Hydrogen has to blow in even jets from the bore of a reactor's top flange, to purge the wall there. We need a part that closes the supply groove and meters the gas.

The bore is 630 mm across. Its groove is 7 high and 14 deep, centred 15 above the flange's underside, and reaches 19.7° to each side of 0°. Gas enters it from behind at 4°, at no more than 0.01 bar.

Just inside stands a ring whose crest is 10.5 above the same underside; the jets should pass over it. In service an exhaust ring 618 across is lifted out through the bore and must clear this part. The lid seals on a face 29 up. The flange is water-cooled, and the gas inside includes ammonia. Quantity: 60 a year.

A curved strip of 2 mm sheet is enough, as it holds back only 0.01 bar. It is 316L, laser cut with its jets, rolled to the 630 bore and welded on. At 2 thick it leaves 4 mm to the exhaust ring when that is lifted past.

It spans 42°, which covers the groove's ends by about 7 mm each. It is 21 high, with a window 34° long and 10 high cut from its lower edge. What remains laps the groove by 2.5 above and 1.5 below.

Five jets of 3 mm total 35 mm², about a third of the groove's section, so the pressure behind them stays nearly equal. They sit at 0, ±8.75 and ±17.5°. The gas inlet at 4° then falls between two of them, 22 mm from the nearest, and doesn't blow straight through one. At 15 up, the jets' lower edges are 3 above the ring's crest.

CAD program (OpenSCAD, mm):

```openscad
// Purge strip.

$fn = 96;

BORE_R = 315;
STRIP_T = 2;
STRIP_ANGLE = 42;
WINDOW_ANGLE = 34;
STRIP_H = 21;
WINDOW_H = 10;
JETS = 5;
JET_STEP = 8.75;
JET_D = 3;
JET_Z = 15;

eps = 0.01;

JET_ANGLES = [for (k = [0 : JETS - 1]) JET_STEP * (k - floor(JETS / 2))];

// A place whose z axis points away from the product's axis.
module radial(r, angle, z) {
    rotate([0, 0, angle]) translate([r, 0, z]) rotate([0, 90, 0]) children();
}

// An arc of the strip's section, centred on +x; over widens it on all but its top.
module arc_band(angle, height, over = 0) {
    rotate([0, 0, -angle / 2])
        rotate_extrude(angle = angle, $fn = 720)
            translate([BORE_R - STRIP_T - over, -over])
                square([STRIP_T + 2 * over, height + over]);
}

difference() {
    arc_band(STRIP_ANGLE, STRIP_H);
    arc_band(WINDOW_ANGLE, WINDOW_H, eps);
    for (a = JET_ANGLES)
        radial(BORE_R, a, JET_Z)
            translate([0, 0, -2 * STRIP_T])
                cylinder(d = JET_D, h = 2 * STRIP_T + eps);
}
```
